- Sits under the heads of twelve M8 bolts that hold a robot's elbow housing to its reducer. The housing is cast aluminium A356.
- Datum: centre of the floor of a 95 mm bore in the housing. The floor is 14 mm thick, with a 40 mm hole in the middle for the drive's input gear.
- Bolts: on a 78 mm circle, in four groups of three at 0, 90, 180 and 270 degrees, 22 degrees apart within a group. Heads are 13 mm across and 8 mm high.
- Preload: 27 kN a bolt. The joint carries 1500 N m at peak by friction.
- A motor's pilot ends 13 mm above the floor.
- Closed, greased space. 300 a year.

Bare heads would press on the casting with 27,000 / 69 mm² = 390 MPa, about twice what A356 bears. The preload would creep away, and with it the friction that holds the joint. Twelve loose washers hardly fit, since neighbouring heads are only 2 mm apart. One shared ring does the job and keeps all twelve in place.

It is 94.5 mm outside, which drops into the 95 mm bore and centres there, and 58 mm inside, clear of the input gear. With 9 mm holes it has 3600 mm² of face, over which 324 kN would average 90 MPa, but it presses little between the groups. Spreading at 45 degrees through the ring, the 81 kN of three bolts reach about 650 mm² of aluminium and press on it with 125 MPa, which A356 bears.

At 4 mm thick it spreads the load and still leaves 1 mm between heads and motor. S355 plate takes the pressure under the heads unhardened. The ring is flat, so it is laser cut and tumbled to remove burrs that would dig into the casting.

The part in CadQuery (millimetres):

```python
"""Pressure ring. It lies on the bore's floor at z = 0; -z points up from the floor, to the bolts' heads."""

from math import cos, radians, sin
import cadquery as cq

CLEARANCE = {3: 3.4, 4: 4.5, 5: 5.5, 6: 6.6, 8: 9, 10: 11, 12: 13.5, 16: 18}  # ISO 273


def polar(radius, angle):
    return radius * cos(radians(angle)), radius * sin(radians(angle))


def spaced(count, first=0):
    return [first + 360 * k / count for k in range(count)]


carrier_bolts = (8, 78)  # thread, pitch circle
PRESSURE_RING = (58, 94.5, 4)

bore, outside, thickness = PRESSURE_RING
thread, pitch_circle = carrier_bolts
angles = [a + step for a in spaced(4) for step in (-22, 0, 22)]

result = (
    cq.Workplane("XY")
    .circle(outside / 2)
    .circle(bore / 2)
    .pushPoints([polar(pitch_circle / 2, a) for a in angles])
    .circle(CLEARANCE[thread] / 2)
    .extrude(-thickness)
)
```
